Twenty-five soft fingers a year are needed for a water-driven robot hand. Each must curl 100° toward its gripping side on water at no more than 60 kPa, carry 10 g at its tip, spring back by itself and work from 5 to 70 °C. Taking the middle of the gripping face at the palm's edge as datum, the root sits in a pocket 15 wide, 8 deep and 8.5 long, with a groove 16.8 wide and 2.2 high at its lower end; a cover closes the pocket flush with the gripping face and has a groove for the root's end too, 13.4 wide, 2.4 high and 1 deep; a barbed plug, 4.2 across and 6 long, enters the root's end 4 mm behind the face. Along the back go five ready-made caps of 60 Shore A addition-cure silicone, 14.6 × 6.8 × 1.5, each with two dovetail sockets and a 1.3 mm pore for a 2 × 2 mm filter plug, 0.5 mm of which lies in the cap. Neighbouring fingers stand 21 mm away, and up to 60 mm may stand free.

Water has to bend the finger without stretching its whole back, so there is one chamber under each cap, at 8.9 mm pitch, with slots between that narrow to about 1.3 mm at the back. The facing walls are 1 mm thick and swell; the side walls are 1.6 mm and the roofs 1.5 mm. A continuous 1.9 mm layer on the gripping side bends and springs back.

The body is 35 Shore A addition-cure silicone, moulded onto the caps so that the two cross-link. A lost wax core forms the chambers, because they join only through a channel 1.9 mm high. The roof runs on under each cap, which keeps that seam out of the pressure wall.

The root is solid round a 3 mm bore, which the plug stretches by 40 %. Its flange, 0.8 mm proud, locks in the groove. Under each roof a ring with a 1 mm hole stops the filter plug. The finger is moulded curving backward, to open the hand wider, and stands 44 mm free.

The model, in build123d:

```python
"""Finger."""

import math
from build123d import *

PALM_T = 12.5
COVER_T = 2
SEAM = 1
BACK_WALL = 1.5
PARTING = -COVER_T - SEAM
BACK = -PALM_T
FLOOR = BACK + BACK_WALL
FINGER_W, FREE_L = 15, 44.2
BODY_H, CAP_T = 11.5, 1.5
LAYER_T = 2  # the strain-limiting layer, of the same material as the body
CHAMBERS, PITCH, FIRST = 5, 8.9, 4.8
CHAMBER_L, CHAMBER_W = 6.8, 14.6  # between the ribs' valleys
LAND_H, LAND_W = 5, 14.4  # what joins the chambers under each slot
RIB_PITCH = 1
GROOVE_W = 0.8
RIB_DEEP = 0.12
RIBS_ACROSS = math.floor(CHAMBER_W / RIB_PITCH)
RIB_STEP = CHAMBER_W / RIBS_ACROSS
WEAVE_PITCH, WEAVE_W, WEAVE_DEEP = 1.5, 1.1, 0.15  # the woven pattern of the gripping face, as dimples
ROOT_LEAN, REST_R = 3.5, 180
ROOT_L, ROOT_H = 8.5, PARTING - FLOOR
SWELL_WALL, ROOM_W = 1, 11.4  # the chambers' thin facing walls and their inner width
ROOM_L = CHAMBER_L - 2 * SWELL_WALL
CHANNEL_LOW, CHANNEL_HIGH = 1.9, 3.8
ROOT_BORE = 3  # the finger's one inlet, through the solid root into the first chamber
FLANGE, FLANGE_T, FLANGE_FRONT_W = 0.8, 2, 13  # round the root's end, on the flanks and the front; it lies in a groove of the pocket
ROOF_T = 1.5  # each chamber's roof is one with its walls, and runs on under the whole cap
PORE_D = 1.3
LIP_D, LIP_T, LIP_BORE = 3.2, 0.6, 1  # under the roof: the shoulder that the plug stops on
KEY_D, KEY_HEAD, KEY_H, KEY_Y = 2.5, 3.5, 0.5, 4  # two dovetail studs on the roof key each cap
CHAMBER_S = [FIRST + k * PITCH for k in range(CHAMBERS)]
CAP_AT = Pos(-BODY_H - CAP_T, 0, 0)
PORE_AT = Pos(CAP_T, 0, 0) * Rot(0, 90, 0)  # in the cap's frame: where the pore enters the roof, with z inward
LIP_AT = PORE_AT * Pos(0, 0, ROOF_T)
ROOT_SEAT = Pos(-ROOT_H / 2, 0, -ROOT_L)
LOW = (Align.CENTER, Align.CENTER, Align.MIN)
HIGH = (Align.CENTER, Align.CENTER, Align.MAX)
BEHIND = (Align.MAX, Align.CENTER, Align.CENTER)


def front(x):
    """A sketch plane square to x: across is y, up is z."""
    return Plane.YZ.offset(x)


def spot(place, *point):
    return (place * Pos(*point)).position


def along(s):
    """The gripping face at s from the root: x out of the face, z toward the tip."""
    return Rot(0, -ROOT_LEAN, 0) * Pos(-REST_R, 0, 0) * Rot(0, -math.degrees(s / REST_R), 0) * Pos(REST_R, 0, 0)


def band(near, far, width, start, end):
    """A strip that follows the finger, between two depths under its gripping face."""
    with BuildPart() as strip:
        with BuildSketch(Plane(along(start))):
            with Locations((-near, 0)):
                Rectangle(far - near, width, align=(Align.MAX, Align.CENTER))
        revolve(axis=Axis(spot(along(0), -REST_R, 0, 0), (0, -1, 0)), revolution_arc=math.degrees((end - start) / REST_R))
    return strip.part


def pleated_outline():
    """A chamber seen from its back: ribbed all round."""
    ribs = round(CHAMBER_L / RIB_PITCH)
    end = [(-CHAMBER_W / 2 + k * RIB_STEP / 2, -CHAMBER_L / 2 - RIB_DEEP * (k % 2)) for k in range(2 * RIBS_ACROSS)]
    flank = [(CHAMBER_W / 2 + RIB_DEEP * (k % 2), CHAMBER_L * (k / ribs - 1) / 2) for k in range(2 * ribs)]
    with BuildSketch() as outline:
        Polygon(*end, *flank, *((-u, -v) for u, v in end + flank), align=None)
    return outline.sketch


def groove(deep):
    """A V groove in a face at x = 0, whose material lies toward +x."""
    with BuildSketch() as vee:
        Polygon((deep, 0), (0, GROOVE_W / 2), (0, -GROOVE_W / 2), align=None)
    return vee.sketch


def dimple():
    """One mesh of the woven pattern, sunk into a face at x = 0."""
    with BuildPart() as mesh:
        with BuildSketch(front(WEAVE_DEEP / 4)):
            Rectangle(WEAVE_W * 5 / 4, WEAVE_W * 5 / 4)
        loft([*mesh.pending_faces, Vertex(-WEAVE_DEEP, 0, 0)], ruled=True)
    return mesh.part


def finger_room():
    """All that the water fills beyond the root: five chambers, and the channel that feeds them."""
    with BuildPart() as room:
        add(band(CHANNEL_LOW, CHANNEL_HIGH, ROOM_W, FIRST - ROOM_L / 2, CHAMBER_S[-1] + ROOM_L / 2))
        with Locations(*(along(s) * Pos(-LAYER_T, 0, 0) for s in CHAMBER_S)):
            Box(BODY_H - LAYER_T - ROOF_T, ROOM_W, ROOM_L, align=BEHIND)
        with Locations(*(along(s) * CAP_AT * LIP_AT for s in CHAMBER_S)):
            Cylinder(LIP_D / 2, LIP_T, align=LOW, mode=Mode.SUBTRACT)
    return room.part


def cap_keys():
    """The studs on a chamber's roof, in the cap's frame."""
    with BuildPart() as keys:
        with Locations(PORE_AT):
            with Locations((0, -KEY_Y), (0, KEY_Y)):
                Cone(KEY_HEAD / 2, KEY_D / 2, KEY_H, align=HIGH)
    return keys.part


with BuildPart() as finger:
    # Root, strain-limiting layer and lands
    Box(ROOT_H, FINGER_W, ROOT_L, align=(Align.MAX, Align.CENTER, Align.MAX))
    add(band(0, LAYER_T, FINGER_W, 0, FREE_L))
    add(band(LAYER_T / 2, LAND_H, LAND_W, 0, CHAMBER_S[-1]))
    with Locations((-LAYER_T, 0, 0)):
        Box(ROOT_H - LAYER_T, LAND_W, FIRST / 2, align=(Align.MAX, Align.CENTER, Align.MIN))
    # The flange that locks the root in its pocket
    with Locations((-ROOT_H, 0, -ROOT_L)):
        Box(ROOT_H, FINGER_W + 2 * FLANGE, FLANGE_T, align=(Align.MIN, Align.CENTER, Align.MIN))
        Box(ROOT_H + FLANGE, FLANGE_FRONT_W, FLANGE_T, align=(Align.MIN, Align.CENTER, Align.MIN))
    # Chambers, and the ribs that run on over the lands between them
    for s in CHAMBER_S:
        with BuildSketch(Plane(along(s) * front(-BODY_H).location)):
            add(pleated_outline())
        extrude(amount=BODY_H - LAYER_T / 2)
    for s in CHAMBER_S[:-1]:
        with BuildSketch(Plane(along(s + PITCH / 2) * front(-LAND_H + RIB_DEEP).location)):
            with Locations(*(Location((side * LAND_W / 2, k * RIB_PITCH / 2), 90 - 90 * side) for side in (-1, 1) for k in (-1, 1))):
                add(groove((CHAMBER_W - LAND_W) / 2 + RIB_DEEP))
        extrude(amount=LAND_H - LAYER_T)
    # Studs for the caps
    with Locations(*(along(s) * CAP_AT for s in CHAMBER_S)):
        add(cap_keys())
    # The water's room and its inlet, and in each roof the seat of a pore plug
    add(finger_room(), mode=Mode.SUBTRACT)
    with Locations(ROOT_SEAT):
        Cylinder(ROOT_BORE / 2, ROOT_L + FIRST, align=LOW, mode=Mode.SUBTRACT)
    with Locations(*(along(s) * CAP_AT * PORE_AT for s in CHAMBER_S)):
        Cylinder(PORE_D / 2, ROOF_T, align=LOW, mode=Mode.SUBTRACT)
        Cylinder(LIP_BORE / 2, ROOF_T + LIP_T, align=LOW, mode=Mode.SUBTRACT)
    # The ribs run on over the root's back and flanks
    levels = [-k * RIB_PITCH for k in range(1, math.floor((ROOT_L - FLANGE_T) / RIB_PITCH))]
    with BuildSketch(Plane.XZ):
        with Locations(*((-ROOT_H, z) for z in levels)):
            add(groove(RIB_DEEP))
    extrude(amount=FINGER_W, both=True, mode=Mode.SUBTRACT)
    with BuildSketch(front(-LAYER_T)):
        with Locations(*(Location((side * FINGER_W / 2, z), 90 + 90 * side) for side in (-1, 1) for z in levels)):
            add(groove(RIB_DEEP))
    extrude(amount=-ROOT_H, mode=Mode.SUBTRACT)
    # Woven pattern on the gripping face
    rows, columns = round(FREE_L / WEAVE_PITCH), round(FINGER_W / WEAVE_PITCH) - 1
    on_root = (Pos(0, 0, -k * WEAVE_PITCH) for k in range(1, round((ROOT_L - FLANGE_T) / WEAVE_PITCH)))
    with Locations(*on_root, *(along(k * WEAVE_PITCH) for k in range(1, rows))):
        with GridLocations(0, WEAVE_PITCH, 1, columns):
            add(dimple(), mode=Mode.SUBTRACT)

result = finger.part
```
